Above the motor of a robot wrist, one piece has to carry a bearing, two encoder heads and the circuit board. Datum: joint axis and the tops of three posts.

- Posts: M3 female, 20.5 mm from the axis at 60°, 180° and 300°. Board standoffs with 10 mm M3 studs screw into them from above, through this piece.
- Bearing: 19 mm outside, 5 mm wide, on the axis; it steadies a cable tube, whose place the wrist's output sets.
- Encoder rings: 28 mm, one below and one above. Each head is 6 x 18 x 4 mm, centred 17.5 mm out at 0°, one under and one over the piece. M2 x 10 screws at ±6.5 mm; the lower head is tapped, and the upper one has 2.4 mm holes, sunk 2 mm for the screws' heads.
- Three motor leads rise side by side, 22 mm from the axis at 106°, and need a gap there.
- 180 a year.

Everything here can hang on one flat plate, so its outline is cut by laser from 5 mm aluminium 6061. The bearing's bore and the five screw holes are machined in one clamping: holes of 2.4 and 3.4 mm are too small for a clean laser cut in this plate. Five millimetres match the bearing's width. They also leave the standoff's stud 5 mm of thread in the post.

A 32 mm hub surrounds the bearing. Three arms, 7 mm wide, run to the posts and end 24 mm from the axis, which leaves open sectors for the leads. A fourth lobe, 19 mm wide, carries the encoder heads. They sit on its two faces, and one pair of M2 screws clamps both, with 3 mm of thread in the lower head. The screws don't place them: the play in the 2.4 mm holes lets the lower head shift 0.2 mm and the upper one 0.4 mm, out of a gap of 0.5 mm to the rings. So both are pushed against a gauge while the screws are tightened: a pin through the bearing, with a 29 mm disc on each side of the plate.

The bore is 19.02 mm. That play, 0.01 mm each way, is room for the bond. What lets the bearing settle on the tube is the 0.2 mm each way between the 3.4 mm holes and the M3 studs, so the standoffs are tightened only once the bearing is on the tube. All screw holes are plain clearance holes, so there is nothing to tap.

The part in CadQuery (millimetres):

```python
"""Small bridge."""

import cadquery as cq

CLEAR = {2: 2.4, 3: 3.4, 4: 4.5, 5: 5.5, 6: 6.6, 8: 9}
FLOAT = 0.02  # play of the bonded bearing in its bore
READER_GAP = 0.5
READER_SIZE, READER_SCREW_Y = (6, 18, 4), 6.5
BRIDGE_T = 5


class SMALL:
    """Axes 4 to 6."""
    cap_angles = (60, 180, 300)
    # the inside of the joint
    tube_bearing = (10, 19, 5)
    encoder_d, post_r, arm_w = 28, 20.5, 7


j = SMALL

hub_r = j.encoder_d / 2 + 2
reader_x = j.encoder_d / 2 + READER_GAP + READER_SIZE[0] / 2

part = cq.Workplane("XY").circle(hub_r).extrude(BRIDGE_T)

arm = (
    cq.Workplane("XY")
    .center(j.post_r / 2, 0)
    .slot2D(j.post_r + j.arm_w, j.arm_w)
    .extrude(BRIDGE_T)
)
for angle in j.cap_angles:
    part = part.union(arm.rotate((0, 0, 0), (0, 0, 1), angle))

reader_pad = (
    cq.Workplane("XY")
    .box(reader_x + READER_SIZE[0] / 2 + 0.5, READER_SIZE[1] + 1, BRIDGE_T, centered=(False, True, False))
    .edges("|Z")
    .fillet(2)
)

result = (
    part.union(reader_pad)
    .faces(">Z")
    .workplane(origin=(0, 0, BRIDGE_T))
    .hole(j.tube_bearing[1] + FLOAT)
    .polarArray(j.post_r, j.cap_angles[0], 360, len(j.cap_angles))
    .hole(CLEAR[3])
    .pushPoints([(reader_x, y) for y in (-READER_SCREW_Y, READER_SCREW_Y)])
    .hole(CLEAR[2])
)
```
